This piece holds the travel gearmotor of a small carriage and lets its chain be tensioned. Datum: the shaft axis at the gearhead's face, z up the shaft, x away from the driven axle.

- Gearhead, below z = 0: 22 mm pilot, 2 mm high; four M3 threads on a 28 mm circle at 45 degrees.
- Chain, leaving toward -x: 32 mm wide overall, between z = 10 and 17.5.
- Supporting wall: 10 mm thick, centred on y = 33, top edge at z = 1.5, two M5 threads at x = -9 and 12 with a new chain. The motor must then be able to shift 3 mm toward +x.
- Outboard bearing plate, underside at z = 18.5: 4 mm dowels at (7, -22) and (-7, 22), M3 screws at (-7, -22) and (7, 22).

The chain pulls 330 N, of which 240 N reaches the bearing plate. It works inside a closed housing. We need 300 a year.

The motor has to slide yet stay square to its chain, and the bearing plate must sit true over the shaft. One milled block of 6061 does both, and 300 a year would not repay a casting tool.

The base is 6 mm thick with a 22 mm bore for the pilot; the M3 heads are countersunk from above. Underneath, a groove 10.1 mm wide and 1.5 mm deep rides on the wall's top edge and guides the motor. Two slots, 5.5 mm wide with 3 mm between their end centres, give the tensioning travel.

Two walls rise to z = 18.5 for the bearing plate. Their inner faces are 36 mm apart, so the 32 mm chain has 2 mm on each side. They are 8 mm thick, which leaves 2 mm of metal beside each 4 mm dowel. The dowels are pressed in here, so the plate above can come off by hand.

The part in FreeCAD (millimetres):

```python
"""Motor mount. Its groove slides along the cheek to tension the motor chain, which runs between the two walls."""

from math import cos, radians, sin, tan
import FreeCAD as App
import Part
from FreeCAD import Vector

Z = Vector(0, 0, 1)
PITCH = {3: 0.5, 4: 0.7, 5: 0.8, 6: 1, 8: 1.25, 10: 1.5, 12: 1.75}
TAP_DRILL = {3: 2.5, 4: 3.3, 5: 4.2, 6: 5, 8: 6.8, 12: 10.2}
CLEARANCE = {3: 3.4, 4: 4.5, 5: 5.5, 6: 6.6, 8: 9}
SUNK_HEAD = 2.24  # ISO 10642, times the diameter
DRILL_POINT = 118
LEAD_IN = 0.3
DOWEL_D = 4
DOWEL_SEAT = 8
REAM_STOCK, REAM_OVER = 0.2, 0.8
BODY_L = 204
CHAIN_PITCH = 6
WHEELBASE = 22 * CHAIN_PITCH
AXLE_Y = [(BODY_L + s * WHEELBASE) / 2 for s in (-1, 1)]
MOTOR_Y = AXLE_Y[0]
MOTOR_PILOT = 22
MOTOR_PCD = 28
MOTOR_SCREWS = [(MOTOR_PCD / 2 * cos(radians(a)), MOTOR_PCD / 2 * sin(radians(a))) for a in (45, 135, 225, 315)]
MOUNT_T = 6
MOUNT_W = 38
MOUNT_WALL = (18, 26)
MOUNT_GROOVE = 1.5
MOUNT_LIP = 3
MOUNT_PITCH, MOUNT_TRAVEL = 21, 3
BRIDGE_Z = 18.5
BRIDGE_PITCH = 14
BRIDGE_SCREWS = [(s * BRIDGE_PITCH / 2, s * sum(MOUNT_WALL) / 2) for s in (-1, 1)]
BRIDGE_DOWELS = [(-x, y) for x, y in BRIDGE_SCREWS]
CHEEK_Y = 64
CHEEK_T = 10
CHEEK_MID = CHEEK_Y + CHEEK_T / 2


def facing(point, normal):
    return App.Placement(Vector(*point), App.Rotation(Z, normal))


def revolved(profile):
    """The solid that a closed list of (radius, z) sweeps about z."""
    points = [Vector(r, 0, z) for r, z in profile]
    return Part.Face(Part.makePolygon(points + points[:1])).revolve(Vector(0, 0, 0), Z, 360)


def block(x, y, z):
    """A box between two values on each axis."""
    return Part.makeBox(abs(x[1] - x[0]), abs(y[1] - y[0]), abs(z[1] - z[0]), Vector(min(x), min(y), min(z)))


def both(size):
    return -size / 2, size / 2


def slot(x, y, travel, d, height):
    """A slot along x, centred on (x, y), that rises from z = 0."""
    x0, x1, r = x - travel / 2, x + travel / 2, d / 2
    wire = Part.Wire([
        Part.LineSegment(Vector(x0, y - r, 0), Vector(x1, y - r, 0)).toShape(),
        Part.Arc(Vector(x1, y - r, 0), Vector(x1 + r, y, 0), Vector(x1, y + r, 0)).toShape(),
        Part.LineSegment(Vector(x1, y + r, 0), Vector(x0, y + r, 0)).toShape(),
        Part.Arc(Vector(x0, y + r, 0), Vector(x0 - r, y, 0), Vector(x0, y - r, 0)).toShape(),
    ])
    return Part.Face(wire).extrude(Vector(0, 0, height))


def sink(part, points, normal, profile):
    """Cuts a hole of (radius, depth) steps at each point."""
    tool = revolved([(0, 0), *[(r, -z) for r, z in profile], *([(0, -profile[-1][1])] if profile[-1][0] else [])])
    return part.cut([tool.transformed(facing(p, normal).toMatrix()) for p in points])


def tapped(part, points, normal, d, depth):
    core, floor = TAP_DRILL[d] / 2, depth + 2 * PITCH[d]
    end = [(core, depth), (core, floor), (0, floor + core / tan(radians(DRILL_POINT / 2)))]
    return sink(part, points, normal, [(d / 2, 0), (d / 2, depth), *end])


def countersunk(part, points, normal, size, depth):
    head, d = SUNK_HEAD * size, CLEARANCE[size]
    return sink(part, points, normal, [(head / 2, 0), (d / 2, (head - d) / 2), (d / 2, depth)])


def dowelled(part, points, normal, depth, d=DOWEL_D):
    """A blind reamed hole for a dowel; its drill goes a little further."""
    r, core, floor = d / 2, round(d - REAM_STOCK, 1) / 2, depth + REAM_OVER
    end = [(core, depth), (core, floor), (0, floor + core / tan(radians(DRILL_POINT / 2)))]
    return sink(part, points, normal, [(r + LEAD_IN, 0), (r, LEAD_IN), (r, depth), *end])


def seat(part, points, normal, d, depth):
    """A bored H7 seat with a flat floor."""
    return sink(part, points, normal, [(d / 2 + LEAD_IN, 0), (d / 2, LEAD_IN), (d / 2, depth)])


cheek = CHEEK_MID - MOTOR_Y
part = block(both(MOUNT_W), (-MOUNT_WALL[1], cheek + CHEEK_T / 2 + MOUNT_LIP), (0, MOUNT_T))
for side in (-1, 1):
    part = part.fuse(block(both(MOUNT_W), [side * y for y in MOUNT_WALL], (0, BRIDGE_Z)))
part = part.removeSplitter()
part = part.cut(block(both(MOUNT_W), [cheek + y for y in both(CHEEK_T + 0.1)], (0, MOUNT_GROOVE)))
part = part.cut([slot(x, cheek, MOUNT_TRAVEL, CLEARANCE[5 - 1] if False else CLEARANCE[5], MOUNT_T) for x in both(MOUNT_PITCH)])
part = seat(part, [(0, 0, 0)], -Z, MOTOR_PILOT, MOUNT_T)
part = countersunk(part, [(x, y, MOUNT_T) for x, y in MOTOR_SCREWS], Z, 3, MOUNT_T)
part = tapped(part, [(x, y, BRIDGE_Z) for x, y in BRIDGE_SCREWS], Z, 3, 7.5)
part = dowelled(part, [(x, y, BRIDGE_Z) for x, y in BRIDGE_DOWELS], Z, DOWEL_SEAT)

result = part
Part.show(result)
```
